This is the front leg of a light wooden chair, one shape for left and right, 6,000 a year. From a datum on the floor under its socket, the socket is upright, 25 mm across and 27 deep, its mouth chamfered 0.5 mm, in a seat underside 428 mm up that ends 8 mm inward of the datum, where a 26 mm thick block closes the socket; a 4 × 40 screw from the inside, through that block, locks the leg 441 mm up, and the foot stands 39 mm outward. A brace end 15 mm thick lies against the leg's inner side from 214 to 262 mm up, its mating face 9.4 mm inward of the datum at mid-length and leaning 1.4° inward toward the top, held by 4 × 40 screws at 233 and 256 mm. The leg takes 650 N from the floor, and is dragged and knocked; our bender takes only rod of even section.

Since the bender needs even rod, a beech rod is steam bent first, to R350 near the foot. Then the straight shaft and the tenon are turned and the flared foot is routed.

Thickness goes where the joints are. The shaft is 32 mm from 210 to 270 mm up, so the 40 mm screws, after 15 mm of brace, bite 25, and their pilot holes, drilled 1 mm deeper, still leave 4 mm of wood. It slims to 27 at the foot and 29 at the top. The shoulder there bears on about 105 mm² of the seat: 650/105 = 6 MPa.

The tenon is 24.9 across and 25.5 long, 0.1 under its socket for glue. The foot's offset bends it by 650 × 0.039 = 25 N·m, or 17 MPa at the root. A 1 mm chamfer leads it in, and the 0.4 mm root radius clears the socket's chamfer.

A flat 1.2 mm deep seats the brace. It starts at 180 mm, below the brace's tip, so the brace can slide up into place.

CAD program (FreeCAD, mm):

```python
"""Front leg. The arch is the brace that is screwed to its inner side."""

import FreeCAD as App
import Part
from FreeCAD import Vector
from math import cos, degrees, radians, sin, tan

SEAT_Z = 460
RING_R, RING_W, RING_H = 185, 31, 32
PANEL_T = 6
GLUE = 0.1  # play of the glued tenon in its socket
TENON_CHAMFER = 1
POST_FOOT, POST_KNEE = Vector(-188, 135, 0), Vector(42, -25, 395)
POST_D = 32
FOOT_CHAMFER = 1.5
FLAT_RUNOUT = 10  # radius at both ends of the flat
LEG_CIRCLE, LEG_ANGLE = 162, 45
LEG_KNEE, LEG_KNEE_Z, LEG_FOOT, LEG_BEND = 9, 92, 39, 350
LEG_D, LEG_SLIM_D, LEG_TOP_D, LEG_FULL_Z = 32, 27, 29, (210, 270)
LEG_SOCKET_D = 25
LEG_TENON_L, LEG_TENON_ROOT = 25.5, 0.4
BLOCK_T = 26
ARCH_T = 15
ARCH_SCREW_Z = (256, 233)
ARCH_SINK = 1.2  # depth of the flat that the arch lies on
ARCH_FLAT_TOP_Z, LEG_FLAT_Z = 278, 180  # the flat begins below the arch's tip, so that the arch slides up onto it
SCREW_L, PILOT_D = 40, 2.8
PILOT_EXTRA, DRILL_POINT = 1, 118
X, Y, Z = Vector(1, 0, 0), Vector(0, 1, 0), Vector(0, 0, 1)


def level(v):
    """The horizontal direction of v."""
    return Vector(v.x, v.y, 0).normalize()


def at_height(point, way, z):
    return point + way * ((z - point.z) / way.z)


def drill(mouth, way, depth):
    """What a twist drill takes away, with its point."""
    r = PILOT_D / 2
    point = r / tan(radians(DRILL_POINT / 2))
    shank = Part.makeCylinder(r, PILOT_D + depth, mouth - way * PILOT_D, way)
    return shank.fuse(Part.makeCone(r, 0, point, mouth + way * depth, way))


def tangent_arc(start, way, end):
    """The arc to end that leaves start in the direction of the unit vector way."""
    chord = end - start
    half = way + chord * (1 / chord.Length)
    return Part.Arc(start, start + half * (chord.Length / half.Length**2), end)


RING_Z, RING_INNER_R = SEAT_Z - RING_H, RING_R - RING_W

# The arch runs along this diagonal, from the chair's right back post to its left front leg
LEG_RADIAL = Vector(cos(radians(LEG_ANGLE)), sin(radians(LEG_ANGLE)), 0)
LEG_SOCKET = LEG_RADIAL * LEG_CIRCLE
ARCH_GRIP_Z = sum(ARCH_SCREW_Z) / 2
_post = at_height(POST_FOOT, POST_KNEE, ARCH_GRIP_Z)
ARCH_ON_POST = Vector(_post.x, -_post.y, _post.z)
DIAGONAL = level(LEG_SOCKET - ARCH_ON_POST)

# Centre line of the leg: a straight toe, a bent knee and a straight shaft
LEG_TOP = Z * (RING_Z + LEG_TENON_L)
toe, knee = Vector(LEG_FOOT, 0, 0), Vector(LEG_KNEE, 0, LEG_KNEE_Z)
TOE_RISE, LEG_RISE = (knee - toe).normalize(), (LEG_TOP - knee).normalize()
bend = TOE_RISE.getAngle(LEG_RISE)
reach = LEG_BEND * tan(bend / 2)
bend_start, shaft = knee - TOE_RISE * reach, knee + LEG_RISE * reach

BLOCK_Z, BLOCK_FACE_R = RING_Z + (RING_H - PANEL_T) / 2, RING_INNER_R - BLOCK_T
TENON_SCREW_REACH = (LEG_CIRCLE - BLOCK_FACE_R) / DIAGONAL.dot(LEG_RADIAL)

ARCH_INWARD = LEG_RISE.cross(Y)
ARCH_END = LEG_TOP + ARCH_INWARD * (LEG_D / 2 - ARCH_SINK + ARCH_T / 2)


def on_flat(z):
    """The point on the flat of the leg behind the middle of the arch at a height."""
    return at_height(ARCH_END, LEG_RISE, z) - ARCH_INWARD * (ARCH_T / 2)


def leg_shaft():
    """The swell of the leg above its knee: x is the radius, y runs up the leg and on past the shoulder."""
    slim, full = LEG_SLIM_D / 2, LEG_D / 2
    low, high = (z - shaft.z for z in LEG_FULL_Z)
    end = (LEG_TOP - shaft).Length - LEG_TENON_L + 1
    bottom, middle = Vector(slim, 0, 0), Vector((slim + full) / 2, low / 2, 0)
    full_low, full_high = Vector(full, low, 0), Vector(full, high, 0)
    top, axis_top = Vector(LEG_TOP_D / 2, end, 0), Vector(0, end, 0)
    outline = [
        Part.LineSegment(Vector(), bottom),
        tangent_arc(bottom, Y, middle),
        tangent_arc(full_low, -Y, middle),
        Part.LineSegment(full_low, full_high),
        tangent_arc(full_high, Y, top),
        Part.LineSegment(top, axis_top),
        Part.LineSegment(axis_top, Vector()),
    ]
    profile = Part.Face(Part.Wire([curve.toShape() for curve in outline]))
    solid = profile.revolve(Vector(), Y, 360)
    solid.Placement = App.Placement(shaft, App.Rotation(-ARCH_INWARD, LEG_RISE, -Y))
    return solid


# Toe and knee, begun below the floor
start = toe - TOE_RISE * LEG_D
section = Part.Face(Part.Wire(Part.makeCircle(LEG_SLIM_D / 2, bend_start, TOE_RISE)))
bend_centre = bend_start + Y.cross(TOE_RISE) * LEG_BEND
rod = section.extrude(start - bend_start).fuse(section.revolve(bend_centre, Y, degrees(bend)))

# Cut level at the floor and at the shoulder
leg = leg_shaft().fuse(rod).common(Part.makeBox(200, 200, RING_Z, Vector(-100, -100, 0)))
sole = min(leg.Faces, key=lambda face: face.CenterOfMass.z)
leg = leg.makeChamfer(FOOT_CHAMFER, sole.Edges)

# Tenon
shoulder = Vector(0, 0, RING_Z)
leg = leg.fuse(Part.makeCylinder((LEG_SOCKET_D - GLUE) / 2, LEG_TENON_L, shoulder))
tenon_end = max(leg.Faces, key=lambda face: face.CenterOfMass.z)
leg = leg.makeChamfer(TENON_CHAMFER, tenon_end.Edges)
root = min(leg.Edges, key=lambda edge: edge.CenterOfMass.distanceToPoint(shoulder))
leg = leg.makeFillet(LEG_TENON_ROOT, [root])

# Flat for the arch
flat_l = ARCH_FLAT_TOP_Z - LEG_FLAT_Z
flat_low = on_flat(LEG_FLAT_Z) - Y * (POST_D / 2)
flat_high = flat_low + LEG_RISE * flat_l
out, along = ARCH_INWARD * FLAT_RUNOUT, LEG_RISE * FLAT_RUNOUT
slot = [
    Part.LineSegment(flat_low, flat_high),
    Part.Arc(flat_high, flat_high + out + along, flat_high + out * 2),
    Part.LineSegment(flat_high + out * 2, flat_low + out * 2),
    Part.Arc(flat_low + out * 2, flat_low + out - along, flat_low),
]
leg = leg.cut(Part.Face(Part.Wire([curve.toShape() for curve in slot])).extrude(Y * POST_D))

# Pilot holes of the arch screws and of the screw through the tenon
for z in ARCH_SCREW_Z:
    leg = leg.cut(drill(on_flat(z), -ARCH_INWARD, SCREW_L - ARCH_T + PILOT_EXTRA))
through = TENON_SCREW_REACH - LEG_SOCKET_D / 2
leg = leg.cut(drill(Vector(-LEG_SOCKET_D / 2, 0, BLOCK_Z), X, SCREW_L - through + PILOT_EXTRA))

result = leg
Part.show(result)
```
